This axle drives one side of a 350 kg robot that runs on floor wheels or on pipe rails. Distances are from the robot's middle, in mm.

- Gearmotor with a hollow shaft, bore 19.05, from 114.6 to 192.6.
- Two pillow blocks, bore 19.05, centred at 218 and 379.7. Their inner rings cover 199.7 to 230.7 and 361.4 to 392.4, and are held by grub screws.
- Pipe wheel hub from 231 to 308 and floor wheel hub from 308 to 361.2, both bored 19.05.
- All three hubs have keyways for 6 mm parallel keys to DIN 6885.
- Load: 1,300 N, at 275 on the pipe or at 334 on the floor.
- Torque: 24 N m running, 70 N m at the peak.
- The outer skin begins at 398.
- Damp air, wet floor; 40 a year.

Every bore is 19.05, so a plain bright bar of that size needs no turning. I saw it to 281 mm, from 112 to 393: just past the gearmotor at one end and the outer bearing ring at the other.

The pipe load bends it most: 1,300 × 57 × 104.7 / 161.7 = 48 N m. With the keyway cut out, the section modulus is about 545 mm³, so the stress is 88 MPa, or about 130 together with the peak torque. C45 carries that easily.

One keyway, 100 long, serves both wheels, so a single key drives whichever one touches the ground. A second, 56 long, sits in the gearmotor. Both are 6 wide and 3.5 deep, and are milled in line in one clamping. They end short of the bearing rings, so the rings and their grub screws sit on full round bar. Zinc plating protects it from the damp.

The part in CadQuery (millimetres):

```python
"""Drive axle."""

import cadquery as cq

AXLE_D = 19.05
DRIVE_AXLE_X = (112, 393)
KEY_W = 6
KEY_DEEP = 3.5
WHEEL_KEY = (302, 100)
GEAR_KEY = (153, 56)


def keyway(x, long):
    return (
        cq.Workplane("XY", origin=(x, 0, AXLE_D / 2 - KEY_DEEP))
        .slot2D(long, KEY_W)
        .extrude(2 * KEY_DEEP)
    )


axle = (
    cq.Workplane("YZ", origin=(DRIVE_AXLE_X[0], 0, 0))
    .circle(AXLE_D / 2)
    .extrude(DRIVE_AXLE_X[1] - DRIVE_AXLE_X[0])
)
for key in (WHEEL_KEY, GEAR_KEY):
    axle = axle.cut(keyway(*key))

result = axle
```
